The gear case closes the right end of a rotary table's base, holds the spur gears' oil and carries the motor. Pairs give millimetres behind the table's axis, then above the saddle; depths start at the base's end face.

- Base end: from -500 to 1,000, 40 to 360 high; the top falls from 0 to 290 at the front. Rear top corner R50.
- Drive shaft at 765/190: 55 mm, seal 55 x 72 x 8, in a base bore 110 mm wide and 31 deep.
- Gear: 222 mm across, 23 to 78 deep, then a 9 mm nut and 1 mm of shaft end; all shift 10 mm outward. Pinion at 621/190.
- Motor, 52 kg, on a flat plate that closes the gear room; tooth force 3.1 kN.
- Oil block on the base, -195 to 25, 62 to 122 high; cable glands at 60/85 and -170/225.
- A 2 mm sheet cover slides over the rim, flush outside.

Coolant runs outside. Twenty a year.

One casting joins a wet gear room, a dry bay and a rim for the cover. At 20 a year, GJL-300 cast from foam patterns gives these rooms without a stored pattern; the joint faces are then milled.

The gear sets the wet room. Its depth is 78 + 9 + 1 + 10 = 98 mm, so the motor plate sits at 100 mm. The room is 230 mm high, 4 mm clear above and below the gear. A 110 mm spigot, 30 mm long, centres the seal on the shaft, and the seal goes in from the gears' side.

The wall against the base is 20 mm thick. A 295 x 75 mm window lets the oil block and one gland sit directly on the base; the other gland has a 40 mm hole. An O-ring runs round the joint outside all these openings.

The rim's tongue is 35 mm long. It is cut back 2 mm on the level top, where the sheet rests, and 4 mm elsewhere, so the cover slides freely. Under the sheet the bay's roof is 22 mm thick, so the cover's threads end blind and let no coolant in.

CAD program (CadQuery, mm):

```python
"""Gear case."""

from math import atan, sin, tan
import cadquery as cq

PITCH = {5: 0.8, 6: 1, 8: 1.25, 12: 1.75}  # ISO 261
CORE = {5: 4.2, 6: 5, 8: 6.8, 12: 10.2}
CLEAR = {12: 13.5}  # ISO 273
SINK = {12: 20}  # DIN 974
PIPE = {"G1/2": (20.96, 1.814, 19, 17 - 3)} if False else {"G1/2": (20.96, 1.814, 19, 17)}
GROOVE = {3: (2.4, 4.1), 4: (3.2, 5.4)}  # O-ring grooves by cord: depth, width
PILOT_PLAY = 0.04  # off the diameter of a pilot
LEAD_IN = (1, 3)
TOP_Z = 600
PLATEN_T = 210
PLATEN_Z = TOP_Z - PLATEN_T
CAST_R = 10  # corners of cored rooms
BASE_RIGHT = 1100
BASE_Y = 1000
WORM_Y = 765
WORM_Z = 190
BALL = (60, 95, 18)
SHAFT_SEAL = (55, 72, 8)
LEDGE_Z = 212
RETURN_Y = -170
HOME_WAY = (RETURN_Y, LEDGE_Z + 13)
CASE_T = 45
COVER_Y, COVER_RIDGE_Y, COVER_Z, COVER_EAVE_Z = -500, 0, 40, 290
FINGER_GAP = 30  # the platen's corners sweep over the roof and its screws
COVER_TOP_Z = PLATEN_Z - FINGER_GAP
COVER_T, COVER_BACK_R = 2, 50
COVER_PLAY = 2  # the level roof lies on the gear case's tongue; slope, walls and floor clear it by this
TONGUE_L, CASE_WEB, CASE_RIM = 35, 20, 20
CASE_ROOF = 24  # the cover's screws end blind in it, so that no coolant follows them in
BOX_Y, BOX_H, BOX_L, BOX_WALL, BOX_R, BOX_ROOM_R = (520, 915), 290, 100, 30, 20, 60  # the gears' box
BOX_SEAL = 7
CASE_SPIGOT, SPIGOT_LEAD_IN, FACE_SEAL_D = (110, 30), (109, 4), 133
CASE_PORT_X, CASE_PORTS_Z, CASE_WAY_D = 1129, (84, 150, 270), 16  # drain, sight glass, filler
CASE_SCREWS = [(-440, 90), (-440, 165), (-260, 90), (-260, 185), (-65, 270), (130, 90), (130, 270), (480, 90), (480, 270)]  # y, z
CASE_BACK_SCREW, CASE_DOWEL, SMALL_DOWEL = (936, 110), (-350, 130), (10, 40)
JOINT_INSET, JOINT_CORD = 10, 4  # an O-ring runs round the joint with the base, outside every opening and screw
CASE_EYE = (1127, 400)  # x, y of the tapped hole for lifting, over the centre of mass
CASE_WINDOW, CASE_GLAND_HOLE = ((-205, 60), (90, 135)), 40
PLATE_SCREWS = [(y, WORM_Z + s * z) for y, z in ((542, 123), (660, 134), (776, 134), (893, 123)) for s in (-1, 1)] + [(531, WORM_Z), (904, WORM_Z)]
PLATE_DOWELS = [(572, WORM_Z + 128), (863, WORM_Z - 128)]
COVER_SCREWS_X = 12
COVER_SCREWS_Y = range(35, 911, 175)
COVER_SEAL_W = 12
COVER_SEAL_GAP = 3
PANEL_SCREWS = [(964, z) for z in (105, 200, 295)]
RAIL = (300, 200)
RAIL_SCREW_X = 50
SENSOR_WEB_CLIPS, BUNDLE_WEB_CLIP = [(y, 232) for y in (-50, 60, 170)], (170, 176)  # y, z of the clips' screws
WEB_CLIPS = [*SENSOR_WEB_CLIPS, BUNDLE_WEB_CLIP]
RIM_CLIPS = [(y, 53) for y in (150, 295, 440)]  # on the tongue's tip, for the angle encoder's cable


def section(points):
    """A closed outline; a third number rounds that corner."""
    outline = [p[:2] for p in points]
    sketch = cq.Sketch().polygon([*outline, outline[0]])
    for u, v, r in [p for p in points if len(p) == 3]:
        sketch = sketch.vertices(cq.selectors.NearestToPointSelector((u, v, 0))).fillet(r).reset()
    return sketch


def prism(points, z, height):
    return cq.Workplane(origin=(0, 0, z)).placeSketch(section(points)).extrude(height)


def band(outer, inner, z, height):
    """What lies between two outlines."""
    return prism(outer, z, height).cut(prism(inner, z, height))


def mouths(places, height, plane="XY"):
    return cq.Workplane(plane).workplane(offset=height).pushPoints(places)


def drill(body, places, *steps):
    """A stepped hole down from each place: (diameter, depth) from the mouth inward."""
    for d, depth in steps:
        body = body.cut(places.circle(d / 2).extrude(-depth))
    return body


def tap(body, places, d, depth):
    return drill(body, places, (d, depth), (CORE[d], depth + 3 * PITCH[d]))


def port(body, places, size, *passage):
    d, pitch, core, depth = PIPE[size]
    return drill(body, places, (d, depth), (core, depth + round(3 * pitch)), *passage)


def cover_corners(inset=0, play=0):
    """The cover's section in y and z, set in by inset, and by play more everywhere but under the level roof."""
    slope, side = (COVER_TOP_Z - COVER_EAVE_Z) / (COVER_RIDGE_Y - COVER_Y), inset + play
    front, back, floor, top = COVER_Y + side, BASE_Y - side, COVER_Z + side, COVER_TOP_Z - inset
    ridge = COVER_RIDGE_Y + inset * tan(atan(slope) / 2) + play / sin(atan(slope))
    r = max(2 * COVER_T - inset, 1) if inset < CASE_RIM else CAST_R
    return [(front, floor), (back, floor), (back, top, COVER_BACK_R - inset + play), (ridge, top, r), (front, top - slope * (ridge - front), r)]


def joint_corners(grow=0):
    """The line of the O-ring between base and gear case, grown outward."""
    return [(y, z, COVER_BACK_R - JOINT_INSET + grow) for y, z, *_ in cover_corners(JOINT_INSET - grow)]


def bay_corners():
    """The gear case's dry bay, before the gears' box; its roof is thicker under the lifting point."""
    (front, floor), _, (_, top, _), *roof = cover_corners(CASE_ROOF, CASE_RIM - CASE_ROOF)
    corners = [(front, floor), (BOX_Y[0], floor), (BOX_Y[0], top - CASE_RIM), (CASE_EYE[1] - CASE_RIM, top - CASE_RIM), (CASE_EYE[1] - 2 * CASE_RIM, top)]
    return [*[(*p, CAST_R) for p in corners], *roof]


def oblong(low, high, r):
    return [(*low, r), (high[0], low[1], r), (*high, r), (low[0], high[1], r)]


def box_corners(grow):
    """The outline of the gears' room, grown outward."""
    wall = BOX_WALL - grow
    return oblong((BOX_Y[0] + wall, WORM_Z - BOX_H / 2 + wall), (BOX_Y[1] - wall, WORM_Z + BOX_H / 2 - wall), BOX_ROOM_R + grow if wall else BOX_R)


# Wall, dry bay, gears' box and spigot. x and y are the machine's y and z; z = 0 lies on the base's end.
tongue = CASE_T + TONGUE_L
case = (
    prism(cover_corners(), 0, tongue)
    .cut(prism(bay_corners(), CASE_WEB, BOX_L))
    .union(prism(box_corners(BOX_WALL), 0, BOX_L))
    .cut(prism(box_corners(0), CASE_WEB, BOX_L))
    .cut(prism(oblong(*CASE_WINDOW, 8), 0, CASE_WEB))
    .union(cq.Workplane(origin=(WORM_Y, WORM_Z, 0)).circle((CASE_SPIGOT[0] - PILOT_PLAY) / 2).extrude(-CASE_SPIGOT[1]))
)
case = case.cut(
    cq.Workplane(origin=(WORM_Y, WORM_Z, -CASE_SPIGOT[1]))
    .circle(CASE_SPIGOT[0] / 2)
    .circle(SPIGOT_LEAD_IN[0] / 2)
    .extrude(SPIGOT_LEAD_IN[1])
)

# the tongue for the cover with the rebate for its seal, and the grooves of the three O-rings
case = case.cut(band(cover_corners(), cover_corners(COVER_T, COVER_PLAY), CASE_T, TONGUE_L))
case = case.cut(band(cover_corners(), cover_corners(COVER_T + COVER_SEAL_GAP), tongue - COVER_SEAL_W, COVER_SEAL_W))
depth, width = GROOVE[3]
case = case.cut(band(box_corners(BOX_SEAL + width / 2), box_corners(BOX_SEAL - width / 2), BOX_L - depth, depth))
case = case.cut(
    cq.Workplane(origin=(WORM_Y, WORM_Z, 0))
    .circle((FACE_SEAL_D + width) / 2)
    .circle((FACE_SEAL_D - width) / 2)
    .extrude(depth)
)
depth, width = GROOVE[JOINT_CORD]
case = case.cut(band(joint_corners(width / 2), joint_corners(-width / 2), 0, depth))

# the drive shaft's seal goes in and out on the gears' side
case = drill(case, mouths([(WORM_Y, WORM_Z)], CASE_WEB), SHAFT_SEAL[1:], (BALL[0] + 4, CASE_WEB + CASE_SPIGOT[1]))
case = case.cut(
    cq.Workplane(
        obj=cq.Solid.makeCone(
            SHAFT_SEAL[1] / 2, SHAFT_SEAL[1] / 2 + LEAD_IN[0], LEAD_IN[1], cq.Vector(WORM_Y, WORM_Z, CASE_WEB - LEAD_IN[1])
        )
    )
)

# screws, cables and dowels
case = drill(case, mouths([CASE_BACK_SCREW], tongue), (SINK[12], tongue - CASE_WEB), (CLEAR[12], tongue))
case = drill(case, mouths(CASE_SCREWS, CASE_WEB), (CLEAR[12], CASE_WEB))
case = drill(case, mouths([HOME_WAY], CASE_WEB), (CASE_GLAND_HOLE, CASE_WEB))
case = drill(case, mouths(PLATE_DOWELS, BOX_L), (SMALL_DOWEL[0], SMALL_DOWEL[1] / 2))
case = drill(case, mouths([CASE_DOWEL], CASE_WEB), (SMALL_DOWEL[0], CASE_WEB))

# tapped holes; those in the roof are placed by z and x
case = tap(case, mouths(PLATE_SCREWS, BOX_L), 8, 17)
case = tap(case, mouths([(CASE_T + COVER_SCREWS_X, y) for y in COVER_SCREWS_Y], COVER_TOP_Z - COVER_T, "ZX"), 6, 12)
case = tap(case, mouths(PANEL_SCREWS, tongue), 6, 15)
case = tap(case, mouths([(CASE_EYE[0] - BASE_RIGHT, CASE_EYE[1])], COVER_TOP_Z, "ZX"), 12, 22)
case = tap(case, mouths([(RAIL[0], RAIL[1] + s * RAIL_SCREW_X) for s in (-1, 1)] + WEB_CLIPS, CASE_WEB), 5, 11)
case = tap(case, mouths(RIM_CLIPS, tongue), 5, 11)

case = port(
    case,
    mouths([(z, CASE_PORT_X - BASE_RIGHT) for z in CASE_PORTS_Z], BASE_Y, "YZ"),
    "G1/2",
    (CASE_WAY_D, BASE_Y - BOX_Y[1] + BOX_WALL + BOX_ROOM_R),
)

result = case
```
